In a battery helicopter this conductor gathers the positive leads of three batteries and passes them to a contactor and a small fuse block, with 400 A for two and a half minutes and 790 A for ten seconds. From the contactor's M8 post, with x to the right and y up, the M8 cable lugs sit at (-14, -28), (42, -28) and (31, -45) mm and the fuse block's M4 screw at (-22, 0), lugs and fuse block all facing the plane of the post's flat end. The contactor's other post at (28, 0) carries an 18 mm wide conductor in the same plane, whose middle line rises to (28, 24), runs level from (-26, 24) to (54, 24) and slopes down from those ends to (-68, 1) and (96, 1). A negative conductor's upper edge runs 63 mm below, up to 118 V stands between the conductors, and the box is damp at times; ten a year.

Lugs and fuse block all face the plane of the post's end, so the conductor can be a flat plate of copper between them, cut by laser with no bends.

All the current meets in the leg that rises to the contactor. At 18 × 4 mm it has 72 mm², so 790 A makes 11 A/mm². With no cooling counted, copper then warms by 0.6 K a second, or 6 K in ten seconds. Hover adds some 24 K in two and a half minutes.

The other branches keep the same 18 mm, which covers the lugs' faces. Lugs and post get 9 mm holes. The fuse block gets a pressed-in M4 nut.

The outline stays 5 mm from the contactor's other conductor, at the fuse block's end, and 9 mm from the negative one. At 118 V some 2.5 mm would do, even across a damp surface. Because the box can be damp, the bar is tinned and then coated with epoxy powder everywhere except on the contact faces.

CAD program (build123d, mm):

```python
"""Plus bar. From the batteries to the contactor and the fuse block.

The contactor's post is at (-14, -76). The lugs and the fuse block lie on the face z = 0, the post on the face z = 4.
"""

import math
from build123d import *

SIDES = (1, -1)  # right, left
BAR_T = 4
BAR_W = 18
LUG_OFFSET = 17
MINUS_Z = -148
PLUS_Z = -104
UPPER_PLUS_Z = -121
PLUS_LUG_X = 28
CONTACTOR_Z = -76
CONTACTOR_POST = 14
SWITCH_EAR = 36
CLINCH = {4: (7.9, 2, 5.4), 5: (8.7, 2, 6.4)}  # body, height, shank
CLEAR = {3: 3.4, 4: 4.5, 5: 5.5, 6: 6.6, 8: 9}
Z = Vector(0, 0, 1)


def run(points, aside=0.0, closed=False):
    """Lines and arcs through corners (x, y) or (x, y, radius), shifted to the left by aside."""
    spots = [Vector(*p[:2]) for p in points]
    marks = []
    for k, (here, given) in enumerate(zip(spots, points)):
        come = (here - spots[k - 1] if k or closed else spots[1] - here).normalized()
        go = (spots[(k + 1) % len(spots)] - here).normalized() if closed or k + 1 < len(spots) else come
        turn, radius = math.atan2(come.cross(go).Z, come.dot(go)), given[2] if len(given) > 2 else 0
        reach = radius * math.tan(abs(turn) / 2)
        middle = here + Z.cross(come + go).normalized() * (math.copysign(radius / math.cos(turn / 2) - radius, turn) + aside)
        marks.append((here - come * reach + Z.cross(come) * aside, middle, here + go * reach + Z.cross(go) * aside))
    edges = []
    for k, (a, b, c) in enumerate(marks):
        if (c - a).length > 1e-6:
            edges.append(Edge.make_three_point_arc(a, b, c))
        if (closed or k + 1 < len(marks)) and ((after := marks[(k + 1) % len(marks)][0]) - c).length > 1e-6:
            edges.append(Edge.make_line(c, after))
    return edges


def outline(points):
    """The face inside corners (x, y) or (x, y, radius)."""
    face = Face(Wire(run(points, closed=True)))
    return face if face.normal_at().Z > 0 else -face


def plate(face, thickness, holes=(), openings=()):
    """A flat piece on z = 0 with round holes (x, y, diameter) and other openings."""
    with BuildPart() as piece:
        with BuildSketch():
            add(face)
            for x, y, d, *_ in holes:
                with Locations((x, y)):
                    Circle(d / 2, mode=Mode.SUBTRACT)
            if openings:
                add(list(openings), mode=Mode.SUBTRACT)
        extrude(amount=thickness)
    return piece.part


def rounded(length, width, radius, x=0, y=0):
    return outline([(x + u * length / 2, y + v * width / 2, radius) for u, v in ((1, -1), (1, 1), (-1, 1), (-1, -1))])


def slot(a, b, width):
    a, b = Vector(a), Vector(b)
    return Pos((a + b) / 2) * Rot(0, 0, math.degrees(math.atan2((b - a).Y, (b - a).X))) * rounded((b - a).length + width, width, width / 2)


def mirrored(spots):
    return [(s * x, *rest) for s in SIDES for x, *rest in spots]


def strips(runs, width):
    return [slot(a, b, width) for a, b in runs]


PLUS_LUGS = mirrored([(PLUS_LUG_X, PLUS_Z)])
UPPER_LUGS = [(LUG_OFFSET, MINUS_Z), (LUG_OFFSET, UPPER_PLUS_Z)]
PLUS_POST = (-CONTACTOR_POST, CONTACTOR_Z)
FUSES_AT = (-SWITCH_EAR, CONTACTOR_Z)
runs = [PLUS_LUGS, ((-CONTACTOR_POST, PLUS_Z), PLUS_POST), (PLUS_POST, FUSES_AT), ((LUG_OFFSET, PLUS_Z), UPPER_LUGS[1])]
holes = [(*FUSES_AT, CLINCH[4][2]), *[(*p, CLEAR[8]) for p in (PLUS_POST, *PLUS_LUGS, UPPER_LUGS[1])]]

with BuildSketch() as sketch:
    add(strips(runs, BAR_W))

result = plate(sketch.face(), BAR_T, holes)
```
